- Wheel body for a small robot that rolls on soil; the tyre and motor are bought. Datum: middle of the tread, on the axle; the motor is on the −z side.
- Tyre: 78 × 28 mm, for a 54 mm seat. Its beads fill 23 mm of width, and it has room for lips up to 1.4 mm high beside them.
- Motor horn: a 20 mm disc with its face at z = −11, a 7.5 mm pilot 1.5 mm high, and four M3 threads 3 mm deep on a 14 mm circle.
- A fixed wall stands at z = −15.5.
- Load: 14 N at the tread, 1.0 N·m from the motor at stall.
- Six a year. Keep it light.

The horn's face lies near one edge of the tread, so the web goes there and the rim is a cup open on the other side. The screws are then reached from outside. I print it in PA12; six a year pay for no mould.

The web is 5 mm thick. An M3 × 8 screw passes it and fills the horn's 3 mm of thread. A 7.8 mm bore sits on the pilot. At stall the screws share 1.0 N·m on a 7 mm radius, about 36 N each.

Eight 10 mm holes lighten the web and leave 3.4 mm between them, where the torque makes under 1 MPa of shear.

The tread wall is 2 mm thick. Lips 1.2 mm high hold the tyre's beads, and the one on the open side is tapered so the tyre slips over it. The rim ends at z = −13, clear of the fixed wall by 2.5 mm.

The part in CadQuery (millimetres):

```python
"""Rim. About the axle z, with z = 0 in the middle of the tread."""

import cadquery as cq

SERVO_H = 28
FACE = SERVO_H / 2
POCKET_PLAY = 0.15
M3_HOLE = 3.4
LEAD_IN = 0.4
RIM_D = 54
RIM_W = 26
RIM_WALL = 2
RIM_LIP = 1.2
MOUNT_IN = 15.5
MOUNT_WEB = 4
DISC_HORN_Z = 19.5
DISC_HORN_T = 3
DISC_HORN_PCD = 14
DISC_HORN_PILOT = 7.5
RIM_WEB = 5
WHEEL_OFFSET = MOUNT_IN + MOUNT_WEB + FACE


r, half = RIM_D / 2, RIM_W / 2
seat = DISC_HORN_Z + DISC_HORN_T - WHEEL_OFFSET
bore_r = DISC_HORN_PILOT / 2 + POCKET_PLAY

rim = (
    cq.Workplane("XZ")
    .polyline([
        (bore_r + LEAD_IN, seat), (r - RIM_WALL, seat), (r - RIM_WALL, -half), (r + RIM_LIP, -half),
        (r + RIM_LIP, 1.5 - half), (r, 1.5 - half), (r, half - 1.5), (r + RIM_LIP, half - 1.5),
        (r + RIM_LIP / 2, half), (r - RIM_WALL, half), (r - RIM_WALL, seat + RIM_WEB),
        (bore_r, seat + RIM_WEB), (bore_r, seat + LEAD_IN),
    ])
    .close()
    .revolve(360, (0, 0), (0, 1))
)

holes = (
    cq.Workplane("XY", origin=(0, 0, seat))
    .polarArray(DISC_HORN_PCD / 2, 0, 360, 4)
    .circle(M3_HOLE / 2)
    .extrude(RIM_WEB)
    .polarArray(35 / 2, 22.5, 360, 8)
    .circle(5)
    .extrude(RIM_WEB)
)

result = rim.cut(holes)
```
